This is the bone of a robot's forearm: it carries a dough knife at its far end. Distances run along it from the elbow's axis.

A split clamp with a 16 mm bore grips it from 28 to 70. A hollow plastic hand slides over it and is held by an M4 screw that crosses it at 125, parallel to the elbow's axis. At 285 it meets a stainless stem for the knife, with a spigot made to suit.

The knife's edge is at 345 and takes 20 N sideways, in the plane of the swing. The arm swings out and back up to 200 times a minute, so weight out there costs torque. Dough and wash water reach it daily. 300 a year.

Stiff, light and washable: a stainless 304 tube of 16 × 2 fits the clamp and weighs less than half as much as solid bar. It is sawn to 257 long, and that is nearly all the work.

At the clamp's mouth the cut gives 20 × 275 = 5,500 N·mm; over 275 mm³ that is 20 MPa, which leaves plenty for the arm's inertia. The edge gives way by 20 × 275³ / (3 × 193,000 × 2,199) = 0.33 mm.

One 4.5 mm hole crosses both walls at 125 for the hand's screw. It runs parallel to the elbow's axis, so it lies where the cut's bending stress is nil. The open bore takes the stem's spigot, and welding closes that end to dough. Wash water can still creep in at 28 and round the hand's screw, so the tube's open end and both screw holes are sealed with food-grade silicone at assembly.

The part in CadQuery (millimetres):

```python
"""Blade bar."""

import cadquery as cq

CLEAR = {3: 3.4, 4: 4.5, 5: 5.5, 6: 6.6, 8: 9}
BAR_D = 16
BAR_WALL = 2
BAR_FROM = 28
BAR_TO = 285
HAND_SCREW_X = 125


bar = (
    cq.Workplane("YZ", origin=(BAR_FROM, 0, 0))
    .circle(BAR_D / 2)
    .circle(BAR_D / 2 - BAR_WALL)
    .extrude(BAR_TO - BAR_FROM)
)
hand_screw_hole = (
    cq.Workplane("XY", origin=(HAND_SCREW_X, 0, 0))
    .circle(CLEAR[4] / 2)
    .extrude(BAR_D, both=True)
)

result = bar.cut(hand_screw_hole)
```
